This plate is the chassis of a 70 kg therapy robot on wheels, 60 a year, used indoors and pushed through 900 mm doors. Measured from the lifting column's axis, with x forward, it stands on castors at (-410, ±361) and (363, ±115), each with four M8 screws at 60 x 50 and a wheel trailing 37 mm; it carries a push handle on M10 screws at (-424, ±226), a console on four M4 pegs at x -438 and -198, y ±130, an M4 earth stud at (-146, 136), and the column's flange on M8 screws at 220 x 116. A 192 x 172 mm foot plate with 16 mm corners must pass down through it, a patient's chair comes up beside the front, and at worst the whole weight and a 45 N hand load stand on one rear castor.

The castor positions suggest a T: a nose 324 mm wide for the front pair, and rear wings 820 mm across, which pass the door and leave the chair its floor.

Steel S235 puts about 24 kg low down, where it steadies the machine. The plate is 10 mm thick. With 730 N on one rear castor and its wheel trailing outward, the lever to the plain 108 mm wing is 191 mm, so 730 x 191 / 1,800 = 77 MPa, against a yield of 235. Ten millimetres also gives the M8 flange screws eight turns of thread, so no nuts are needed there.

The outline and the 194 x 174 mm opening are laser cut, and the holes are drilled. The opening leaves 1 mm round the foot plate. Inner corners of 45 mm radius ease the stress where the wings leave the nose, and 0.5 mm chamfers take the sharpness off the cut edges before powder coating. There is also a 5 mm hole in the nose.

The part in CadQuery (millimetres):

```python
"""Base plate."""

import cadquery as cq

CLEARANCE = {2.5: 2.9, 3: 3.4, 4: 4.5, 5: 5.5, 6: 6.6, 8: 9, 10: 11}
BASE_T = 10
BASE_BREAK = 0.5
BASE_REAR, BASE_WING, BASE_NOSE = -465, -357, 412
NOSE_HALF, WING_HALF, NOSE_HOLE, NOSE_HOLE_D = 162, 410, (363, 0), 5
CASTORS = [(-410, -361), (-410, 361), (363, -115), (363, 115)]
CASTOR_HOLES = (60, 50)
HANDLE_X = -424
HANDLE_Y = 226
FLANGE_BOLTS = (220, 116)
FOOT_PLATE = (192, 172)
CONSOLE_X = -318
CONSOLE_FEET = (240, 260)
BASE_EARTH = (-146, 136)


def corners(length, width, centre=(0, 0)):
    return [(centre[0] + i * length / 2, centre[1] + j * width / 2) for i in (-1, 1) for j in (-1, 1)]


def both_sides(*points):
    """Corners on the +y side, and the same mirrored."""
    return [*points, *[(x, -y) for x, y in reversed(points)]]


CASTOR_BOLTS = [spot for castor in CASTORS for spot in corners(*CASTOR_HOLES, castor)]
HANDLE_FEET = [(HANDLE_X, -HANDLE_Y), (HANDLE_X, HANDLE_Y)]
CONSOLE_PEGS = corners(*CONSOLE_FEET, (CONSOLE_X, 0))

# the column hangs through here
opening = (
    cq.Workplane("XY")
    .rect(FOOT_PLATE[0] + 2, FOOT_PLATE[1] + 2)
    .extrude(BASE_T)
    .edges("|Z")
    .fillet(16)
)

plate = (
    cq.Workplane("XY")
    .polyline(both_sides((BASE_NOSE, NOSE_HALF), (BASE_WING, NOSE_HALF), (BASE_WING, WING_HALF), (BASE_REAR, WING_HALF)))
    .close()
    .extrude(BASE_T)
    .edges("|Z").edges("not(>X or >Y or <Y)").fillet(45)  # inner corners, nose to wings
    .edges("|Z").edges(">X or >Y or <Y").fillet(25)
    .cut(opening)
    .faces("<Z or >Z").edges().chamfer(BASE_BREAK)
)

plate = (
    plate.faces(">Z").workplane(origin=(0, 0, BASE_T))
    .pushPoints(CASTOR_BOLTS).hole(CLEARANCE[8])
    .pushPoints(HANDLE_FEET).hole(CLEARANCE[10])
    .pushPoints(corners(*FLANGE_BOLTS)).hole(8)  # M8
    .pushPoints([NOSE_HOLE]).hole(NOSE_HOLE_D)
    .pushPoints(CONSOLE_PEGS + [BASE_EARTH]).hole(4)  # M4
)

result = plate
```
